Gritty sludge at up to 2 bar must stay out of a track wheel's bearings. The wheel turns on a fixed axle, at up to about 17 turns a minute, with a lip seal at each end. The part wanted is the surface that the seal's lip rubs on.

Positions are from the outer face of the bearing, outward:

- The axle is 24.985 mm thick, of soft stainless steel.
- The seal is 30 × 55 × 7 mm. It sits in the wheel from 1 to 8, and its lip touches at about 6.
- The wheel's bore is 55 mm there and ends at 11.5. A fixed plate stands at 12.7.
- The bearing's inner ring, 33.6 mm across, must be kept from moving outward.
- The seal is in place before this part goes in, from outside.
- The part should be replaceable when worn; 120 a year.

Grit under a lip would soon cut a groove in a soft axle. A separate sleeve of 420 stainless, hardened and ground, resists this and can be renewed without a new axle.

The running surface is 30 mm in diameter. Its bore of 24.955 mm is 0.03 mm smaller than the axle, so the sleeve stays put by its press fit, and its end face holds the bearing's inner ring. That end tapers by 1 mm over 2.5 mm, which lets it slip through the fitted lip without turning it over.

At the outer end a rim 2.5 mm thick grows to 54 mm. It leaves 0.5 mm all round in the wheel's 55 mm bore: a labyrinth that keeps lumps and fibres from the seal. The rim starts at 9, so it clears the seal by 1 mm, and it ends flush with the wheel at 11.5. A 1 mm radius joins it to the neck.

A worn sleeve has to come off again, but the press fit holds with about 5 kN, and the 0.5 mm gap round a plain, flush rim would let no puller in. Pressing the axle out instead would send that force through the bearing's balls. So the rim has three M5 holes right through, evenly spaced on a 42 mm circle and tapped before hardening, for a puller's screws. With the wheel out of its frame, the puller pushes on the axle's end, and each screw draws with about 1.7 kN, which three turns of thread bear easily. In service the holes are filled with soft sealant, to keep grit out.

CAD program (CadQuery, mm):

```python
"""Idler runner."""

import cadquery as cq

EDGE = 0.5
IDLER_BEARING = (25, 52, 15)
IDLER_SEAL = (30, 55)
RUNNER_L, RUNNER_RIM, RUNNER_GAP, RUNNER_UNDER, RUNNER_LEAD = 11.5, 2.5, 0.5, 0.045, (1, 2.5)
PULLER_PCD, PULLER_SCREWS, PULLER_DRILL = 42, 3, 4.2  # drilled for M5, tapped before hardening
NECK_FILLET = 1

bearing = IDLER_BEARING
seal = IDLER_SEAL

bore, r, rim, neck = (bearing[0] - RUNNER_UNDER) / 2, seal[0] / 2, seal[1] / 2 - RUNNER_GAP, RUNNER_L - RUNNER_RIM
part = (
    cq.Workplane("XZ")
    .moveTo(bore, EDGE)
    .lineTo(bore + EDGE, 0)
    .lineTo(r - RUNNER_LEAD[0], 0)
    .lineTo(r, RUNNER_LEAD[1])
    .lineTo(r, neck - NECK_FILLET)
    .tangentArcPoint((r + NECK_FILLET, neck), relative=False)
    .lineTo(rim, neck)
    .lineTo(rim, RUNNER_L)
    .lineTo(bore, RUNNER_L)
    .close()
    .revolve(360, (0, 0), (0, 1))
)

# a puller's screws draw the worn sleeve off
part = (
    part.faces(">Z")
    .workplane(origin=(0, 0, 0))
    .polarArray(PULLER_PCD / 2, 0, 360, PULLER_SCREWS)
    .hole(PULLER_DRILL)
)

result = part
```
